- Closes the side of a prosthetic forearm over its battery, and keeps the 75 g pack from rattling.
- Datum: centre of the hatch's flat seat plane; X toward the wrist, height outward.
- Opening in the forearm: 78.4 x 25.4 mm, corners 4.2 mm.
- Forearm's skin: a smooth oval, 7.3 mm above the seat plane at the wrist end and 10.3 mm at the elbow end. The hatch continues it.
- Two M2.5 threads in the forearm at X ±34.7, on the centre line; cap heads 4.5 mm across and 2.5 mm high.
- Battery: 54 x 20.5 mm face, centred at X +2.5, lying 1 mm inside the seat plane.
- Foam pad between them: 50 x 14.5 x 6 mm, to be squeezed to 4 mm.
- Worn against clothes, with sweat; opened only for service.
- 150 a year.

The outside must carry on a skin that is curved both ways, so I take the forearm's own surface as the hatch's top and sinter the piece in PA12, smoothed and painted like its surroundings.

The outline is 78 x 25 mm with 4 mm corners, which leaves 0.2 mm all round for paint and printing spread. Inside, a recess of 52 x 16.5 mm holds the foam. The pack lies 1 mm below the seat plane and the foam should end up 4 mm thick, so the recess is 3 mm deep.

The screw heads sit in 4.9 mm counterbores that stop 4 mm above the seat plane. That leaves 4 mm of nylon under each head, and the heads stay below the skin. The clearance holes are 2.7 mm.

CAD program (FreeCAD, mm):

```python
"""Battery hatch, drawn in its place in the forearm: the origin is the wrist's centre, X points toward the hand and -Y outward. The brief's datum, the centre of the seat plane, lies at (-60.5, -17.5, 2.5)."""

import FreeCAD as App
import Part
from FreeCAD import Vector
import math

CLEAR = {2: 2.2, 2.5: 2.7, 3: 3.4, 4: 4.3}
HEAD_ROOM = {2: 4.4, 2.5: 4.9, 3: 5.8, 4: 8}
ARM_ROWS = [(-255, -32, 37, -46, 46, (2.3, 2.3, 2.3), 4), (-200, -31, 33, -45, 45, (2.3, 2.3, 2.3), 1), (-160, -30, 28, -43, 43, (2.3, 2.3, 2.3), -1),
            (-115, -28.5, 24, -34, 35.5, (2.2, 2.2, 2.2), -2), (-70, -26.5, 24, -27.5, 29, (2.1, 2.1, 2.1), -1), (-30, -25, 24.5, -25, 25.5, (2, 2, 2), 0.5),
            (-7, -24.5, 24.5, -24.5, 24.5, (2, 2, 2), 0.5)]
PACK = (54, 35, 20.5)
PACK_AT = (-58, 1, 2.5)
FOAM_SEAT = 3
HATCH_X, HATCH_Y, HATCH_L, HATCH_W, HATCH_SCREW_PITCH, HATCH_SEAT_Y = -60.5, -17.5, 78, 25, 69.4, -21.5
HATCH_SCREWS = (HATCH_X + HATCH_SCREW_PITCH / 2, HATCH_X - HATCH_SCREW_PITCH / 2)


def about(middle, width):
    return middle - width / 2, middle + width / 2


def brick(x, y, z):
    """A box between three pairs of limits."""
    return Part.makeBox(x[1] - x[0], y[1] - y[0], z[1] - z[0], Vector(x[0], y[0], z[0]))


def rod(at, along, d, length):
    """A boss or a hole from a point along a direction."""
    return Part.makeCylinder(d / 2, length, Vector(*at), Vector(*along))


def spline(points, start, end):
    """A cubic spline through points at unit parameter steps, with the given end derivatives."""
    last = len(points) - 1
    a, c = [start], [0.0]
    for i in range(1, last):
        c.append(1 / (4 - c[-1]))
        a.append(((points[i + 1] - points[i - 1]) * 3 - a[-1]) * c[-1])
    slopes = [end]
    for i in range(last - 1, -1, -1):
        slopes = [a[i] - slopes[0] * c[i]] + slopes
    poles = [points[0], points[0] + start * (1 / 3)]
    for i in range(1, last):
        poles.append((points[i] + slopes[i] * (1 / 3)) * 2 - (points[i + 1] - slopes[i + 1] * (1 / 3)))
    poles += [points[-1] - end * (1 / 3), points[-1]]
    curve = Part.BSplineCurve()
    curve.buildFromPolesMultsKnots(poles, [4] + [1] * (last - 1) + [4], [float(k) for k in range(last + 1)], False, 3)
    return curve.toShape()


def section(x, y0, y1, z0, z1, n, mid):
    """An outline across X, widest at the height mid. n: how full it is above at +Y, above at -Y and below; 2 is an ellipse."""
    y, half, edges = (y0 + y1) / 2, (y1 - y0) / 2, []
    for high, powers in ((z1 - mid, n[:2]), (z0 - mid, (n[2], n[2]))):
        fine = []
        for k in range(401):
            t, power = k * math.pi / 400, 2 / powers[k > 200]
            fine.append(Vector(x, y + half * math.copysign(abs(math.cos(t)) ** power, math.cos(t)), mid + high * (math.sin(t) ** power if 0 < k < 400 else 0)))
        run = [0]
        for a, b in zip(fine, fine[1:]):
            run.append(run[-1] + (b - a).Length)
        points, i = [fine[0]], 0
        for k in range(1, 12):
            s = run[-1] * k / 12
            while run[i + 1] <= s:
                i += 1
            points.append(fine[i] + (fine[i + 1] - fine[i]) * ((s - run[i]) / (run[i + 1] - run[i])))
        points.append(fine[-1])
        way = Vector(0, 0, math.copysign(run[-1] / 12, high))
        edges.append(spline(points, way, way * -1))
    return Part.Wire(edges)


def even(rows, count):
    """Rows at even steps, on curves that pass through the given ones without overshoot."""
    flat = [(*r[:5], *r[5], r[6]) for r in rows]
    steps = [math.hypot(b[0] - a[0], max(abs(v - u) for u, v in zip(a[1:5], b[1:5]))) for a, b in zip(flat, flat[1:])]
    rates = [[(v - u) / h for u, v in zip(a, b)] for a, b, h in zip(flat, flat[1:], steps)]
    slopes = [rates[0], *([2 * p * q / (p + q) if p * q > 0 else 0 for p, q in zip(a, b)] for a, b in zip(rates, rates[1:])), rates[-1]]
    out = []
    for i in range(count):
        s, k = i * sum(steps) / (count - 1), 0
        while k < len(steps) - 1 and s > steps[k]:
            s, k = s - steps[k], k + 1
        t, h = s / steps[k], steps[k]
        r = [(1 + 2 * t) * (1 - t) ** 2 * a + t * (1 - t) ** 2 * h * p + t * t * (3 - 2 * t) * b + t * t * (t - 1) * h * q for a, b, p, q in zip(flat[k], flat[k + 1], slopes[k], slopes[k + 1])]
        out.append((*r[:5], tuple(r[5:8]), r[8]))
    return out


def body(rows, count=20):
    """A smooth solid through rows."""
    return Part.makeLoft([section(*r) for r in even(rows, count)], True, False, False, 8)


def hatch_block(depth):
    block = brick(about(HATCH_X, HATCH_L), (HATCH_Y - depth, HATCH_Y), about(PACK_AT[2], HATCH_W))
    corners = [e for e in block.Edges if e.BoundBox.YLength > depth / 2]
    return block.makeFillet(4, corners)


hatch = hatch_block(20).common(body(ARM_ROWS))
hatch = hatch.cut(brick(about(PACK_AT[0], PACK[0] - 2), (HATCH_Y - FOAM_SEAT, HATCH_Y), about(PACK_AT[2], PACK[2] - 4)))  # the foam's seat
for x in HATCH_SCREWS:
    hatch = hatch.cut(rod((x, HATCH_Y, PACK_AT[2]), (0, -1, 0), CLEAR[2.5], 20))
    hatch = hatch.cut(rod((x, HATCH_SEAT_Y, PACK_AT[2]), (0, -1, 0), HEAD_ROOM[2.5], 20))

result = hatch
Part.show(result)
```
